- Body of a blower-cooled servo motor: it holds the stator, joins both end shields and sheds the heat.
- Datum: front end face and motor axis. Length between shields 305 mm.
- Stator core 135.2 mm in diameter, from 93 to 243 mm. It must not turn or slide at 155 °C, with 44 N m on it.
- Shield spigots 134.95 mm, 5 mm long; four M6 screws at each end on a 148 mm circle, at 45°.
- Four M10 flange screws hold the front shield to the gearbox, 74 mm to each side of the axis and 62 mm above and below it. Their 16 mm heads and the key come from the rear, past this body.
- On top: power connector at 55 mm (23 mm hole), feedback connector at 281 mm (18 mm hole), each with four M3 on a 32 mm circle; M8 lifting eye at 169 mm; rating plate 70 × 33 mm centred at 222 mm.
- Air comes from a 166 mm wide hood at the rear, to carry off about 0.9 kW.
- 1,500 a year.

Heat and a constant section both point to an extrusion, here 6063-T6, sawn, bored and drilled. The profile is 163 mm square with hollow corners and six grooves in each side. The 24 grooves are 11 to 15 mm deep and nearly double the 615 mm outline that the air touches. Nearly 8 mm of wall remains under them. The middle 47 mm of each side stays flat, which seats the connectors and the plate on top.

The core goes into the heated housing from the rear, down to a shoulder at 93 mm, where the bore narrows to 133 mm. Cold, it is gripped by 0.2 mm. Aluminium outgrows steel by 0.0015 mm per kelvin on this diameter, so the grip is gone near 155 °C. A 5 mm hole at 222 mm therefore takes a pin into the core, which sees 44 / 0.0675 = 650 N. The rating plate covers it.

The part in build123d (millimetres):

```python
"""Motor housing: z runs from its front end face to the rear, y is up.

POWER_Z, FEEDBACK_Z, EYE_Z, MOTOR_PLATE_Z and CORE_Z count from the motor's flange face, SHIELD_T in front of that end.
"""

import functools
import math
from build123d import *

HANGING = (Align.CENTER, Align.CENTER, Align.MAX)
CORNERS = [(1, 1), (-1, 1), (-1, -1), (1, -1)]
LEAD_IN = 1
PITCH = {3: 0.5, 4: 0.7, 5: 0.8, 6: 1, 8: 1.25, 10: 1.5, 16: 1.5}
DRILL_PAST = 3  # pitches of drilled hole under a blind thread


def polar(radius, angle):
    return radius * math.cos(math.radians(angle)), radius * math.sin(math.radians(angle))


def bolt_circle(d, count=4, start=45):
    return [polar(d / 2, start + 360 * k / count) for k in range(count)]


BODY = 163
SHIELD_T = 19
COVE_FROM, COVE_R = 51, 20  # hollow corners carry the blower's air, and let a key reach the flange screws
GROOVE_W, GROOVES, RIB_R = 5, ((27, 11), (35, 14), (43, 15)), 0.8  # cooling grooves: place, depth
BODY_L, BODY_CORE_D, BODY_SPIGOT_L = 305, 133, 5
TIE_R = 74
TIE_SCREW = 6
TIE_THREAD_DEPTH = 17
TIES = bolt_circle(2 * TIE_R)
POWER_Z = 74
FEEDBACK_Z = 300
EYE_Z = 188
EYE_THREAD = 8
POWER_HOLE = 23
FEEDBACK_HOLE = 18
SOCKET_SCREW = 3
SOCKET_THREAD_DEPTH = 6.5
SOCKET_SCREWS = bolt_circle(32)  # M23 receptacle flange: four holes on a 22.6 square
MOTOR_PLATE_Z = 241
STATOR_D = 135
CORE_Z = 112
STATOR_PIN_D = 5
STATOR_PIN_Z = MOTOR_PLATE_Z


def shaft_line(*steps):
    """Points (diameter, z) through steps (diameter, from, to, chamfer at from, chamfer at to); a bore's chamfers are negative."""
    points = []
    for d, z0, z1, c0, c1 in steps:
        points += [(d - 2 * c0, z0), (d, z0 + abs(c0))] if c0 else [(d, z0)]
        points += [(d, z1 - abs(c1)), (d - 2 * c1, z1)] if c1 else [(d, z1)]
    return points


def half_section(outside, inside=None, grooves=()):
    """What a round piece is revolved from: its outside and inside as (diameter, z), less outside grooves (diameter, from, to)."""
    inside = inside or [(0, outside[0][1]), (0, outside[-1][1])]
    with BuildSketch(Plane.XZ, mode=Mode.PRIVATE) as section:
        with BuildLine():
            Polyline(*[(d / 2, z) for d, z in outside + inside[::-1]], close=True)
        make_face()
        for d, z0, z1 in grooves:
            with Locations((d / 2, z0)):
                Rectangle(d, z1 - z0, align=(Align.MIN, Align.MIN), mode=Mode.SUBTRACT)
    return section.sketch


def lean(height, angle):
    return height * math.tan(math.radians(angle))


def tap_drill(size, pitch=None):
    return round(size - (pitch or PITCH[size]) + 0.01, 1)


def drilled_depth(size, depth):
    return depth + DRILL_PAST * PITCH[size]


@functools.cache
def tapped_hole(size, depth):
    """A blind thread from z = 0 down, with its drilled run-out."""
    core, bottom = tap_drill(size), -drilled_depth(size, depth)
    with BuildPart(mode=Mode.PRIVATE) as hole:
        revolve(half_section([(0.01, bottom - lean(core / 2, 20)), (core, bottom), (core, -depth), (size, -depth), (size, 0)]), Axis.Z)
    return hole.part


def coves():
    """The four hollow corners."""
    with BuildSketch(mode=Mode.PRIVATE) as corners:
        with Locations(*[(x * (COVE_FROM + BODY / 4), y * (COVE_FROM + BODY / 4)) for x, y in CORNERS]):
            RectangleRounded(BODY / 2, BODY / 2, COVE_R)
    return corners.sketch


@functools.cache
def body_section():
    """The extruded profile: a square with hollow corners and six grooves in each side."""
    with BuildSketch(mode=Mode.PRIVATE) as section:
        Rectangle(BODY, BODY)
        add(coves(), mode=Mode.SUBTRACT)
        for place, depth in GROOVES:
            with PolarLocations(BODY / 2, 4), Locations((0, place), (0, -place)):
                SlotOverall(2 * depth, GROOVE_W, mode=Mode.SUBTRACT)
        fillet([v for v in section.vertices() if max(abs(v.X), abs(v.Y)) > BODY / 2 - 0.01], RIB_R)
        Circle(BODY_CORE_D / 2, mode=Mode.SUBTRACT)
    return section.sketch


def on_top(z, height, turn=0):
    """A place on top of the motor; its x points to the front end, its y toward -X."""
    return Plane((0, height, z), x_dir=(0, 0, -1), z_dir=(0, 1, 0)).location * Rot(0, 0, turn)


BODY_FRONT_BORE = shaft_line((STATOR_D, 0, BODY_SPIGOT_L + 1, -0.5, 0))
BODY_REAR_BORE = shaft_line((STATOR_D, CORE_Z - SHIELD_T, BODY_L, 0, -LEAD_IN))


@functools.cache
def make_motor_housing():
    land = (BODY - BODY_CORE_D) / 2 + 2
    with BuildPart() as housing:
        extrude(body_section(), BODY_L)
        for bore in (BODY_FRONT_BORE, BODY_REAR_BORE):
            revolve(half_section(bore), Axis.Z, mode=Mode.SUBTRACT)
        with Locations(Rot(180, 0, 0), Pos(0, 0, BODY_L)), Locations(*TIES):
            add(tapped_hole(TIE_SCREW, TIE_THREAD_DEPTH), mode=Mode.SUBTRACT)
        for z, hole in ((POWER_Z, POWER_HOLE), (FEEDBACK_Z, FEEDBACK_HOLE)):
            with Locations(on_top(z - SHIELD_T, BODY / 2)):
                Cylinder(hole / 2, land, align=HANGING, mode=Mode.SUBTRACT)
                with Locations(*SOCKET_SCREWS):
                    add(tapped_hole(SOCKET_SCREW, SOCKET_THREAD_DEPTH), mode=Mode.SUBTRACT)
        with Locations(on_top(EYE_Z - SHIELD_T, BODY / 2)):
            Cylinder(EYE_THREAD / 2, land, align=HANGING, mode=Mode.SUBTRACT)
        with Locations(on_top(STATOR_PIN_Z - SHIELD_T, BODY / 2)):
            Hole(STATOR_PIN_D / 2, land)
    return housing.part


result = make_motor_housing()
```
